- Shows how far a pillar drill's table is tilted, up to 45 degrees each way.
- Datum: the level tilt axis, and the flat front face of the bracket's round boss.
- Boss: painted iron, 33 mm radius. The free band round its edge reaches 6.5 mm back from the front face. Two 2 mm holes for grooved pins, with heads 3.8 mm across, lie 55 degrees either side of the top, 3.5 mm behind the face.
- Table arm: turns against the front face. A notch at the top of its flange is the mark to read by.
- Table: tilts with the arm. Its edge reaches 14 mm behind the front face, and when level the underside of its rim is 48 mm above the tilt axis, so it hides the band from above.
- The operator stoops beside the column to read it, 0.4 to 1.0 m above the floor, and sets the angle with a spanner.
- No load beyond wiping and knocks.
- Oil, coolant and chips must not erase it.
- 5,000 a year.

Reading an angle on a curved edge calls for a thin strip that follows it. Aluminium strip, 0.8 mm thick, is engraved and cut flat, then rolled to the boss's 33 mm radius. Flat engraving is simpler than marking the casting, and the lines are 0.3 mm deep, so wiping does not remove them.

The strip is 6 mm wide, which fits the 6.5 mm band. Lines start at the front edge, right beside the arm's mark. There is one every 5 degrees, 2.5 mm long, and every 15 degrees it grows to 4.5 mm. At this radius 5 degrees is about 3 mm, easy to read close by. The table hides the strip from above, so the operator looks in under its rim, through the 14 mm between rim and strip. Single degrees would be 0.6 mm apart and hard to tell from each other.

The strip runs to 62 degrees each side. That places the two 2.2 mm rivet holes beyond the last lines, so the rivet heads cover none of them, and leaves 3 mm of metal outside each hole.

CAD program (build123d, mm):

```python
"""Tilt scale. The tilt axis is z, with +z toward the front and +x up; z = 0 is the middle of the strip's width, 3.5 mm behind the boss's front face."""

import math
from build123d import *

TILT_D = 66
SCALE_W = 6
SCALE_T = 0.8
SCALE_ARC = 62
SCALE_RIVET = 55
TILT_RANGE, SCALE_TICKS = 45, ((5, 2.5), (15, 4.5))  # degrees between ticks, and their length
RIVET_HOLE_D = 2.2
CUT = Mode.SUBTRACT


def sin(degrees):
    return math.sin(math.radians(degrees))


def cos(degrees):
    return math.cos(math.radians(degrees))


def strip(start, heading, moves, t, plane=Plane.XZ):
    """The edge of a bent strip. Its middle line goes on by a length, or bends by (degrees to the left, radius)."""
    here, sides = Vector(*start), ([], [])
    left = lambda angle: Vector(-sin(angle), cos(angle))
    ends = [Edge.make_line(here + left(heading) * t / 2, here - left(heading) * t / 2)]
    for move in moves:
        if isinstance(move, tuple):
            turn, radius = move[0], math.copysign(move[1], move[0])
            centre = here + left(heading) * radius
            for side, off in zip(sides, (t / 2, -t / 2)):
                side.append(Edge.make_three_point_arc(*[centre + left(heading + turn * f) * (off - radius) for f in (0, 0.5, 1)]))
            heading += turn
            here = centre - left(heading) * radius
        else:
            there = here + Vector(cos(heading), sin(heading)) * move
            for side, off in zip(sides, (t / 2, -t / 2)):
                side.append(Edge.make_line(here + left(heading) * off, there + left(heading) * off))
            here = there
    ends.append(Edge.make_line(here + left(heading) * t / 2, here - left(heading) * t / 2))
    face = Face(Wire([*sides[0], *sides[1], *ends]))
    return plane * (face if face.normal_at().Z > 0 else -face)


def rod(d, start, end, mode=Mode.ADD):
    """A round boss, or with CUT a hole, between two points."""
    way = Vector(end) - Vector(start)
    add(Solid.make_cylinder(d / 2, way.length, Plane(start, z_dir=way)), mode=mode)


def block(xs, ys, zs, mode=Mode.ADD, radius=0):
    """A block between two x, two y and two z, with its edges rounded if a radius is given."""
    spans = [sorted(pair) for pair in (xs, ys, zs)]
    solid = Solid.make_box(*[high - low for low, high in spans], Plane(tuple(low for low, _ in spans)))
    add(solid.fillet(radius, solid.edges()) if radius else solid, mode=mode)


r = TILT_D / 2 + SCALE_T / 2
with BuildPart() as scale:
    extrude(strip((r * cos(SCALE_ARC), -r * sin(SCALE_ARC)), 90 - SCALE_ARC, [(2 * SCALE_ARC, r)], SCALE_T, Plane.XY), SCALE_W / 2, both=True)
    with PolarLocations(r, 2, -SCALE_RIVET, 2 * SCALE_RIVET, endpoint=True):
        rod(RIVET_HOLE_D, (-2, 0, 0), (2, 0, 0), CUT)
    for step, length in SCALE_TICKS:
        with PolarLocations(r + SCALE_T / 2, 2 * TILT_RANGE // step + 1, -TILT_RANGE, 2 * TILT_RANGE, endpoint=True):
            block((-0.3, 0.3), (-0.1, 0.1), (SCALE_W / 2, SCALE_W / 2 - length), CUT)

result = scale.part
```
